Between a servo motor's brass pinion and the next gear, this compound gear makes a 5:1 reduction and drives another 5:1; it turns freely on a fixed 1.5 mm steel pin at up to 2,340 rpm, in grease, with up to 8 N on its driving teeth when a hand forces the steering. From its lower resting face at zero, which sits on a 3.6 mm boss, the 10-tooth motor pinion spans -0.2 to 2.2 mm, and the driven 50-tooth acetal wheel spans 1.7 to 3.7 mm; both stand on one axis 9 mm away, with module 0.3 and 20° teeth, the pinion shifted +0.4 and the wheel -0.5. Another gear on the same pin rests on top at 4.2 mm. Storage may be damp, and 200,000 a year are wanted.

Both meshes share the same 9 mm centres, which settles the teeth: a 50-tooth wheel below and a 10-tooth pinion above, both at module 0.3. I mould them as one piece, so the rows can't slip on each other.

Loads are light. The pinion's teeth see 8 N at worst, so plain nylon is enough, and its teeth run against brass on one side and acetal on the other. Nylon swells in damp, so the wheel's teeth are thinned by 0.2 modules, 0.06 mm.

The wheel is 1.2 mm thick, which leaves 0.5 mm under the next wheel. The pinion runs up to 4.2 mm, and its end carries the gear above.

The bore is 1.54 mm, 0.04 mm over the pin, with about 0.46 mm of wall to the tooth roots. Three gates sit in shallow wells at 2.9 mm radius, outside the 3.6 mm resting face, so their stubs touch nothing.

CAD program (CadQuery, mm):

```python
"""First gear."""

from math import acos, cos, pi, radians, sin, tan
import cadquery as cq


class Mesh:
    def __init__(self, module, pinion, wheel, pressure_angle, shift, pinion_thinning, wheel_thinning, pinion_addendum, wheel_addendum, clearance):
        self.module = module
        self.pinion = pinion
        self.wheel = wheel
        self.pressure_angle = pressure_angle
        self.shift = shift
        self.pinion_thinning = pinion_thinning
        self.wheel_thinning = wheel_thinning
        self.pinion_addendum = pinion_addendum
        self.wheel_addendum = wheel_addendum
        self.clearance = clearance


LEAD_IN = 0.3
MESH_1 = Mesh(0.3, 10, 50, 20, 0.4, 0, 0.2, 1, 0.95, 0.3)
MESH_2 = Mesh(0.3, 10, 50, 20, 0.5, 0.1, 0.06, 0.9, 1.1, 0.3)
GEAR_GAP = 0.5
FIRST_Z = 20.7
FIRST_FACE = 1.2
SECOND_FACE = 2
SECOND_Z = FIRST_Z + FIRST_FACE + GEAR_GAP
THIRD_Z = SECOND_Z + SECOND_FACE + GEAR_GAP
FIRST_H = THIRD_Z - FIRST_Z
GATES = 3
FIRST_GATE_R = 2.9
WELL_D, WELL_DEPTH = 1.4, 0.4  # wells that take the gates' stubs
CENTRE_PIN_D = 1.5
GEAR_PLAY = 0.04


def pinion_tip(mesh):
    return mesh.module * (mesh.pinion / 2 + mesh.pinion_addendum + mesh.shift)


def pinion_root(mesh):
    return mesh.module * (mesh.pinion / 2 - mesh.wheel_addendum - mesh.clearance + mesh.shift)


def wheel_tip(mesh):
    return mesh.module * (mesh.wheel / 2 + mesh.wheel_addendum - mesh.shift)


def wheel_root(mesh):
    return mesh.module * (mesh.wheel / 2 - mesh.pinion_addendum - mesh.clearance - mesh.shift)


def polar(radius, angle):
    return radius * cos(angle), radius * sin(angle)


def involute_gear(mesh, teeth, shift, thinning, root, tip):
    """Outline of a spur gear with a tooth on +X; each root is one full round, tangent to both flanks."""
    alpha = radians(mesh.pressure_angle)
    base = mesh.module * teeth / 2 * cos(alpha)

    def roll(radius):
        return acos(min(base / radius, 1))

    def half_tooth(radius):
        return (pi / 2 + 2 * shift * tan(alpha) - thinning) / teeth + tan(alpha) - alpha - tan(roll(radius)) + roll(radius)

    def round_bottom(radius):
        """The root radius of a round that touches the flanks at that radius."""
        half_gap = pi / teeth - half_tooth(radius)
        return radius * (cos(half_gap) - sin(half_gap) * tan(pi / 4 - (roll(radius) + half_gap) / 2))

    start = min((root + (tip - root) * n / 1000 for n in range(1000)), key=lambda radius: abs(round_bottom(radius) - root))
    radii = [start + (tip - start) * part for part in (0, 0.1, 0.3, 0.6, 1)]
    foot, pitch = half_tooth(start), 2 * pi / teeth
    gear = cq.Workplane("XY").moveTo(*polar(start, -foot))
    for middle in (n * pitch for n in range(teeth)):
        gear = (
            gear.spline([polar(r, middle - half_tooth(r)) for r in radii[1:]], includeCurrent=True)
            .threePointArc(polar(tip, middle), polar(tip, middle + half_tooth(tip)))
            .spline([polar(r, middle + half_tooth(r)) for r in radii[-2::-1]], includeCurrent=True)
            .threePointArc(polar(root, middle + pitch / 2), polar(start, middle + pitch - foot))
        )
    return gear.close()


def pinion(mesh):
    return involute_gear(mesh, mesh.pinion, mesh.shift, mesh.pinion_thinning, pinion_root(mesh), pinion_tip(mesh))


def wheel(mesh):
    return involute_gear(mesh, mesh.wheel, -mesh.shift, mesh.wheel_thinning, wheel_root(mesh), wheel_tip(mesh))


def gates(radius):
    return cq.Workplane("XY").polarArray(radius, 0, 360, GATES)


def gate_well():
    """A well for a gate's stub, sunk upwards from the plane that it is placed on."""
    return cq.Solid.makeCone(WELL_D / 2, WELL_D / 2 - WELL_DEPTH / 2, WELL_DEPTH)


bore = (CENTRE_PIN_D + GEAR_PLAY) / 2
gear = (
    wheel(MESH_1)
    .extrude(FIRST_FACE)
    .union(pinion(MESH_2).extrude(FIRST_H))
    .faces("<Z")
    .workplane(origin=(0, 0, 0))
    .cskHole(2 * bore, 2 * (bore + LEAD_IN), 90)
    .cut(gates(FIRST_GATE_R).eachpoint(lambda loc: gate_well().moved(loc)))
)

result = gear
```
